Design the gear and shaft that turn a servo's horn, 30,000 a year. Heights start at the lower bearing's underside.

- Lower bearing: 6 x 13 x 3.5, from 0. Its inner ring stands on a fixed boss, so the gear holds the outer ring.
- Upper bearing: 6 x 10 x 2.5, from 8.4, outer ring fixed in the cover.
- Driving pinion: 13 teeth, module 0.4, 20°, shift +0.4, centres 11, teeth from 0.9 to 5.5. The ratio is 42:13.
- A 15.06 mm wheel turns on the pinion's axis from 5.5 to 7.5.
- Cover: 8.9 mm radius round the gear.
- Horn: 25-tooth spline, 5.9 mm, M3 x 6 screw, tip at 16.15.
- From below, a springy two-legged tang, 3.2 x 1.8 relaxed, reaches 5.85. The gear turns it without play, each leg pressed in by 0.15.

Stall is 1.72 N m, with 69 N sideways at the tip.

Wheel and shaft are one piece, so no joint has to carry 1.72 N m. It is turned from 16MnCr5 bar, hobbed, case-hardened, and ground where the bearings sit. Only the wheel is hobbed: the spline is rolled, before the screw hole is drilled, because a hob would run past the 0.4 mm neck into the journal.

The wheel has 42 teeth, 4 mm wide and 17.28 mm over the tips. Its underside is hollowed for the lower bearing, with a 14.8 mm skirt reaching down round the ring. This saves height over a bearing below the wheel. The outer ring is a light press; the upper journal, 5.995 mm, slides in its ring.

The shoulder under the upper bearing is 6.6 mm across. That leaves 11 - 7.53 - 3.3 = 0.17 mm beside the neighbouring wheel, so it cannot grow.

The weakest section of the shaft is the 5.15 mm neck below the spline, round the M3 thread; stall twists it with about 72 MPa.

A slot 2.9 x 1.8 mm takes the tang and squeezes its legs. About 2 mm of solid steel parts it from the screw hole.

The part in FreeCAD (millimetres):

```python
"""Output gear. z = 0 is the wheel's underside, 1 mm above the lower bearing's underside.

The constants ending in _Z, and SPLINE_TOP, count from 28.1 mm below that bearing's underside.
"""

import math
import FreeCAD as App
import Part
from FreeCAD import Vector

LEAD_IN = 0.3
MESH_4 = (0.4, 13, 42, 4.0, 0.4, 0.02)  # driving pinion to this wheel: module, teeth of each, width, shift, backlash
PRESSURE_ANGLE = 20
PINION_BACKLASH = 0.01  # the rest comes off the wheel's teeth
OUTPUT_Z = 29.1
BREAK = 0.1  # edge break of turned pieces
SPLINE_TEETH, SPLINE_D, SPLINE_TOP, SPLINE_L = 25, 5.9, 44.25, 3.6  # standard 25T servo spline
SPLINE_ROOT_D, SPLINE_LAND, SPLINE_CHAMFER = 5.3, 0.18, 0.3  # straight flanks, with this land at tip and root
NECK_D, NECK_L = 5.15, 0.4
THREAD_D = 3
THREAD_L = 6
THREAD_MOUTH_D = 3.6
TAP_DRILL_D, TAP_DRILL_L, DRILL_ANGLE = 2.5, 7.5, 140
SHOULDER_D, SHOULDER_FILLET, OUTPUT_PLAY = 6.6, 0.5, 0.15  # the shaft's end play lies over this shoulder
UPPER_BEARING = (6, 10, 2.5, 0.45)  # MR106: 160 N at stall, of a static rating of 218
LOWER_BEARING = (6, 13, 3.5, 1)  # 618/6: 240 N at stall, of a static rating of 440
UPPER_BEARING_Z, LOWER_BEARING_Z = 36.5, 28.1
RING_RELIEF = 0.25
LOWER_RELIEF_D = 11.5
JOURNAL_D, RECESS_D = UPPER_BEARING[0] - 0.005, LOWER_BEARING[1] - 0.005  # ground to g6, which slides, and K6, a light press
SKIRT_D = 14.8  # round the lower bearing, under the wheel
SLOT_L, SLOT_W, SLOT_DEPTH, SLOT_MOUTH_D = 2.9, 1.8, 2.4, 3.6  # drives the tang
SHOULDER_Z = UPPER_BEARING_Z - OUTPUT_PLAY
SLOT_Z = LOWER_BEARING_Z + LOWER_BEARING[2] + RING_RELIEF


def tan(degrees):
    return math.tan(math.radians(degrees))


def tip_d(module, teeth, shift):
    return module * (teeth + 2 + 2 * shift)


def root_d(module, teeth, shift):
    return module * (teeth - 2.5 + 2 * shift)


def wheel_of(mesh):
    return mesh[0], mesh[2], -mesh[4], round(mesh[5] - PINION_BACKLASH, 2)


def teeth_outline(module, teeth, shift, backlash):
    """Involute teeth, the first of them centred on +x."""
    angle = PRESSURE_ANGLE
    base_r = module * teeth / 2 * math.cos(math.radians(angle))
    root_r, tip_r = root_d(module, teeth, shift) / 2, tip_d(module, teeth, shift) / 2
    start_r = max(root_r, base_r)

    def flank(r, side, tooth):
        pressure = math.acos(base_r / max(r, base_r))
        half = (math.pi / 2 + 2 * shift * tan(angle) - backlash / module) / teeth + tan(angle) - math.radians(angle) - math.tan(pressure) + pressure
        turn = 2 * math.pi * tooth / teeth + side * half
        return Vector(r * math.cos(turn), r * math.sin(turn), 0)

    def flank_edges(side, tooth):
        """The edges of one flank, from root to tip."""
        edges = []
        if start_r > root_r:
            edges.append(Part.makeLine(flank(root_r, side, tooth), flank(start_r, side, tooth)))
        curve = Part.BSplineCurve()
        curve.interpolate([flank(start_r + (tip_r - start_r) * share, side, tooth) for share in (0, 0.15, 0.4, 0.7, 1)])
        edges.append(curve.toShape())
        return edges

    outline = []
    for k in range(teeth):
        outline += flank_edges(-1, k)
        outline.append(Part.Arc(flank(tip_r, -1, k), flank(tip_r, 0, k), flank(tip_r, 1, k)).toShape())
        outline += flank_edges(1, k)[::-1]
        outline.append(Part.Arc(flank(root_r, 1, k), flank(root_r, 0, k + 0.5), flank(root_r, -1, k + 1)).toShape())
    return Part.Face(Part.Wire(outline))


def half_section(points):
    """The face that is revolved about z, from (radius, height) corners."""
    corners = [Vector(r, 0, z) for r, z in points]
    return Part.Face(Part.makePolygon(corners + corners[:1]))


def seat(d, mouth, floor, lead_in=LEAD_IN):
    """Half section of a blind round seat with a lead-in at its mouth."""
    way = math.copysign(1, floor - mouth)
    return [(0, mouth), (d / 2 + lead_in, mouth), (d / 2, mouth + way * lead_in), (d / 2, floor), (0, floor)]


def tube_section(bore, outside, length, edge=BREAK):
    r, big = bore / 2, outside / 2
    return [(r, 0), (big - edge, 0), (big, edge), (big, length - edge), (big - edge, length), (r, length)]


def spline_corners(z):
    """The corners of the spline's section, tooth by tooth."""
    pitch, tip, root = 360 / SPLINE_TEETH, math.degrees(SPLINE_LAND / SPLINE_D), math.degrees(SPLINE_LAND / SPLINE_ROOT_D)
    tooth = [(SPLINE_ROOT_D, root - pitch / 2), (SPLINE_D, -tip), (SPLINE_D, tip), (SPLINE_ROOT_D, pitch / 2 - root)]
    corners = []
    for k in range(SPLINE_TEETH):
        for size, turn in tooth:
            a = math.radians(k * pitch + turn)
            corners.append(Vector(size / 2 * math.cos(a), size / 2 * math.sin(a), z))
    return corners


top, width, foot = SPLINE_TOP - OUTPUT_Z, MESH_4[3], LOWER_BEARING_Z - OUTPUT_Z
journal_r, journal_z = JOURNAL_D / 2, SHOULDER_Z - OUTPUT_Z
spline_z, slot_z, recess_z = top - SPLINE_L, SLOT_Z - OUTPUT_Z, foot + LOWER_BEARING[2]
origin, z_axis = Vector(0, 0, 0), Vector(0, 0, 1)

# Spline, with its ends chamfered
corners = spline_corners(spline_z)
spline = Part.Face(Part.makePolygon(corners + corners[:1])).extrude(Vector(0, 0, SPLINE_L))
blank = half_section(tube_section(0, SPLINE_D + 2 * BREAK, SPLINE_L, SPLINE_CHAMFER + BREAK + BREAK / 2)).revolve(origin, z_axis, 360)
spline = spline.common(blank.translated(Vector(0, 0, spline_z)))

# Neck, journal and bearing shoulder
journal_top = spline_z - NECK_L
shaft = half_section([
    (0, width),
    (SHOULDER_D / 2, width),
    (SHOULDER_D / 2, journal_z),
    (journal_r, journal_z),
    (journal_r, journal_top - LEAD_IN),
    (journal_r - BREAK, journal_top),
    (NECK_D / 2, journal_top),
    (NECK_D / 2, spline_z),
    (0, spline_z),
]).revolve(origin, z_axis, 360)

# Wheel and skirt, with the lower bearing's recess and the tang's slot
wheel = teeth_outline(*wheel_of(MESH_4)).extrude(Vector(0, 0, width))
gear = wheel.fuse(shaft).fuse(spline).removeSplitter()
gear = gear.makeFillet(SHOULDER_FILLET, [
    e for e in gear.Edges
    if isinstance(e.Curve, Part.Circle) and abs(e.Curve.Radius - SHOULDER_D / 2) + abs(e.Curve.Center.z - width) < 0.01
])
gear = gear.fuse(Part.makeCylinder(SKIRT_D / 2, -foot, Vector(0, 0, foot))).removeSplitter()

relief_r, mouth_r = LOWER_RELIEF_D / 2, SLOT_MOUTH_D / 2
recess = half_section(
    seat(RECESS_D, foot, recess_z)[:-1]
    + [(relief_r, recess_z), (relief_r, slot_z), (mouth_r, slot_z), (0, slot_z + mouth_r)]
).revolve(origin, z_axis, 360)
gear = gear.cut(recess)

slot_r = SLOT_W / 2
slot_x = SLOT_L / 2 - slot_r
slot = Part.Face(Part.Wire([
    Part.makeLine(Vector(-slot_x, -slot_r, slot_z), Vector(slot_x, -slot_r, slot_z)),
    Part.Arc(Vector(slot_x, -slot_r, slot_z), Vector(SLOT_L / 2, 0, slot_z), Vector(slot_x, slot_r, slot_z)).toShape(),
    Part.makeLine(Vector(slot_x, slot_r, slot_z), Vector(-slot_x, slot_r, slot_z)),
    Part.Arc(Vector(-slot_x, slot_r, slot_z), Vector(-SLOT_L / 2, 0, slot_z), Vector(-slot_x, -slot_r, slot_z)).toShape(),
])).extrude(Vector(0, 0, SLOT_DEPTH))
gear = gear.cut(slot)

# Tapped hole
drill_r, drill_z = TAP_DRILL_D / 2, top - TAP_DRILL_L
hole = half_section(
    seat(THREAD_D, top, top - THREAD_L, (THREAD_MOUTH_D - THREAD_D) / 2)[:-1]
    + [(drill_r, top - THREAD_L), (drill_r, drill_z), (0, drill_z - drill_r / tan(DRILL_ANGLE / 2))]
).revolve(origin, z_axis, 360)
gear = gear.cut(hole)

result = gear
Part.show(result)
```
